A 1.8 kg gearmotor drives a wheel by chain, and has to slide 2 mm either way toward the wheel to set that chain. Design the piece that holds it on its frame.

From the motor's axis, with u toward the wheel and v up: the gearbox face has a 30 mm pilot, 3 mm high, and four M5 threads on a 45 mm circle, at 45° to the axes. The face lies flush with the frame's wall. The wall has M6 threads at (−24, 25.5), (−24, −25.5) and (27, −22). On the motor at the other end of the frame this pattern is mirrored in u.

The wall reaches 33.5 mm toward the wheel, 33 mm up and 32.5 mm down. A block stands at u = −31.5. On the other side the wheel's drum, level with the plate, comes to u = 36.5 in the middle of the wheel's own adjustment. The chain's inner edge passes 7.3 mm in front of the wall. The chain pulls 1.4 kN at most, with 31 N m of motor torque. Four a mover, 4,000 a year.

A flat plate is enough: 6 mm S355, laser-cut, countersunk and zinc-plated. The thickness leaves 1.3 mm to the chain, so the M5 screws that hold the motor must be countersunk flush.

Slots 6.6 mm wide give the slide. They are open at the plate's edges, because, beside the block, a closed slot would have to reach u = −29.3 and still need a web beyond it, while the block leaves only 29.5 mm once the plate has moved. Toward the wheel a closed slot would reach u = 32.3; with a 3 mm web and the 2 mm slide, the plate would come to 37.3 and hit the drum.

There are four slots for three screws. That makes the plate symmetrical about u, so turned half round it fits the motor at the other end too.

Friction holds the setting. With about 7 kN in each M6 and a friction of 0.15, a screw holds 1,050 N. The chain's pull passes beside the three screws' centre and raises the moment there to 40 N m. The worst screw needs 1,400 / 3 for the pull and 40,000 × 37 / 3,360 for the moment, at most 910 N together.

The part in build123d (millimetres):

```python
"""Motor plate."""

import math
from build123d import *

SLIDE = 2
PILOT_D = 30
FACE_PCD = 45
PLATE_T = 6
PLATE_H = 65
PLATE_IN = 28.5
PLATE_OUT = 33
INNER_CLAMP = (-24, 25.5)
OUTER_CLAMP = (27, 22)


def polar(radius, angle, centre=(0, 0)):
    return centre[0] + radius * math.cos(math.radians(angle)), centre[1] + radius * math.sin(math.radians(angle))


FACE_SCREWS = [polar(FACE_PCD / 2, 45 + 90 * k) for k in range(4)]


def plate_face():
    """Its open slots lie under the clamp screws."""
    with BuildSketch(mode=Mode.PRIVATE) as sketch:
        with Locations((-PLATE_IN, 0)):
            RectangleRounded(PLATE_IN + PLATE_OUT, PLATE_H, 2, align=(Align.MIN, Align.CENTER))
        Circle(PILOT_D / 2 + 0.1, mode=Mode.SUBTRACT)
        with Locations(*[(u + math.copysign(5 - SLIDE, u), way * v) for u, v in (INNER_CLAMP, OUTER_CLAMP) for way in (1, -1)]):
            SlotCenterToCenter(10, 6.6, mode=Mode.SUBTRACT)
    return sketch.face()


with BuildPart() as part:
    extrude(plate_face(), amount=PLATE_T)
    with Locations(*[(x, y, PLATE_T) for x, y in FACE_SCREWS]):
        CounterSinkHole(2.75, 5.6, counter_sink_angle=90)

result = part.part
```
